On a belt that adjusts to hip width, one piece leads from the back round to the right hip. Lengths run round the body from the middle of the back, heights from the belt line.

- At the back it hooks on to a tape field 62 x 50, from 41 to 103 mm out and centred 16 below the line. It is reset there by up to 30 mm outward or 20 inward.
- The centre piece it overlaps ends 104 out, where its lower edge is 95 below the line.
- The body's form: flat to 78 mm, then a quarter turn of about 80 mm radius, then straight forward.
- A padded wing starts about 186 mm round, and this piece is sewn to it.
- Pull: up to 61 N.
- Yearly need: 600.

The band must bend round the body and pull along its length, so 1.5 mm fabric cut flat does it; the body gives it the curve. It is 274 mm long. About 145 mm reach from its rear end to the wing, and nearly 130 mm overlap the wing for sewing.

Its rear tab is 59.5 mm high and takes a 62 x 50 mm tape. Set 30 mm outward, 32 x 50 mm of tape still hold, and 61 N on that is 0.04 MPa in shear.

Beyond the tab the lower edge drops to about 98 mm below the belt line, which carries on the depth of the centre piece, and then rises to about 25 below before the wing takes over. The front narrows to a 4 mm tip, so the doubled layer fades out instead of ending in a ridge against the wing.

CAD program (FreeCAD, mm):

```python
"""Side band right. Its origin lies on the belt line, 60 mm out from the middle of the back; x runs to the right, y forward, z up."""

import math
import FreeCAD as App
import Part
from FreeCAD import Vector

BAND_T = 1.5
BELT_X = 159.5
BAND_END = 41
SIDE_AT = 60

BAND_FLAT = 18
BAND_R = BELT_X - BAND_T / 2 - SIDE_AT - BAND_FLAT
BAND_TOP, BAND_TIP = 17.5, BAND_END - SIDE_AT
BEND_END = BAND_FLAT + BAND_R * math.pi / 2
SIDE_BAND = dict(top=[(BAND_TIP, BAND_TOP), (60, BAND_TOP, 400), (171, 32.5, 10), (255, -4)],
                 bottom=[(BAND_TIP, -42), (22, -42, 8), (36, -103, 5), (117, -24, 30), (255, -8)])


def along(s, inward=0):
    """The place on the formed band at s, a distance inward of its middle."""
    if s <= BAND_FLAT:
        return Vector(s, inward, 0)
    turn = min((s - BAND_FLAT) / BAND_R, math.pi / 2)
    r = BAND_R - inward
    return Vector(BAND_FLAT + r * math.sin(turn), BAND_R - r * math.cos(turn) + max(s - BEND_END, 0), 0)


def corners(rows):
    """Each round corner of a pattern's edge: where it starts and ends, its centre and its radius (negative where it turns down)."""
    for a, b, c in zip(rows, rows[1:], rows[2:]):
        p, q = math.atan2(b[1] - a[1], b[0] - a[0]), math.atan2(c[1] - b[1], c[0] - b[0])
        r = math.copysign(b[2], q - p)
        leg = r * math.tan((q - p) / 2)
        start, end = (b[0] - leg * math.cos(p), b[1] - leg * math.sin(p)), (b[0] + leg * math.cos(q), b[1] + leg * math.sin(q))
        yield start, end, (start[0] - r * math.sin(p), start[1] + r * math.cos(p)), r


def height(rows, s):
    last = rows[0]
    for start, end, centre, r in [*corners(rows), (rows[-1], rows[-1], None, 0)]:
        if s <= start[0] + 1e-9:
            return last[1] + (start[1] - last[1]) * (s - last[0]) / (start[0] - last[0])
        if s <= end[0]:
            return centre[1] - math.copysign(math.sqrt(max(r * r - (s - centre[0]) ** 2, 0)), r)
        last = end


def wall_of(s0, s1, near, far):
    """The formed wall of the band from s0 to s1, uncut in height, between two distances inward of its middle."""
    stops = [s0, BAND_FLAT, BEND_END, s1]
    middle = (BAND_FLAT + BEND_END) / 2
    a, b, c, d = [along(s, near) for s in stops]
    e, f, g, h = [along(s, far) for s in stops]
    wire = Part.Wire([
        Part.makeLine(a, b),
        Part.Arc(b, along(middle, near), c).toShape(),
        Part.makeLine(c, d),
        Part.makeLine(d, h),
        Part.makeLine(h, g),
        Part.Arc(g, along(middle, far), f).toShape(),
        Part.makeLine(f, e),
        Part.makeLine(e, a),
    ])
    wire.translate(Vector(0, 0, -200))
    return Part.Face(wire).extrude(Vector(0, 0, 400))


p = SIDE_BAND

s0, s1, half = p["top"][0][0], p["top"][-1][0], BAND_T / 2
marks = sorted([s0, s1, BAND_FLAT, BEND_END, *(c[k][0] for key in ("top", "bottom") for c in corners(p[key]) for k in (0, 1))])
marks = [s for s, before in zip(marks, [-math.inf, *marks]) if s - before > 1e-3]
rails = [("bottom", -2 * half), ("top", -2 * half), ("top", 2 * half), ("bottom", 2 * half)]


def point(s, key, inward):
    return along(s, inward) + Vector(0, 0, height(p[key], s))


faces = []
for s in (s0, s1):
    points = [point(s, *rail) for rail in rails]
    faces.append(Part.Face(Part.makePolygon(points + points[:1])))

# The top edge is flat up to its first corner, the bottom edge from the end of the bend
level_end = next(corners(p["top"]))[0][0]
flat_top, flat_bottom = [], []
for a, b in zip(marks, marks[1:]):
    stations = [a + (b - a) * (1 - math.cos(math.pi * k / 8)) / 2 for k in range(9)]
    run = [0.0]
    for u, v in zip(stations, stations[1:]):
        run.append(run[-1] + math.hypot(v - u, *(height(p[key], v) - height(p[key], u) for key in ("top", "bottom"))))
    curves = []
    for rail in rails:
        curve = Part.BSplineCurve()
        curve.interpolate(Points=[point(s, *rail) for s in stations], Parameters=run)
        curves.append(curve.toShape())
    outer_bottom, outer_top, inner_top, inner_bottom = curves
    faces.append(Part.makeRuledSurface(outer_bottom, outer_top))
    faces.append(Part.makeRuledSurface(inner_top, inner_bottom))
    if b < level_end + 1e-3:
        flat_top.append((outer_top, inner_top))
    else:
        faces.append(Part.makeRuledSurface(outer_top, inner_top))
    if a > BEND_END - 1e-3:
        flat_bottom.append((inner_bottom, outer_bottom))
    else:
        faces.append(Part.makeRuledSurface(inner_bottom, outer_bottom))

for strips in (flat_top, flat_bottom):
    us, vs = [u for u, v in strips], [v for u, v in strips]
    first = Part.makeLine(vs[0].Vertexes[0].Point, us[0].Vertexes[0].Point)
    last = Part.makeLine(us[-1].Vertexes[-1].Point, vs[-1].Vertexes[-1].Point)
    faces.append(Part.Face(Part.Wire([first, *us, last, *reversed(vs)])))

outline = Part.makeCompound(faces)
outline.sewShape()
outline = Part.Solid(outline.Shells[0])

result = wall_of(s0 - 1, s1 + 1, -half, half).common(outline)
Part.show(result)
```
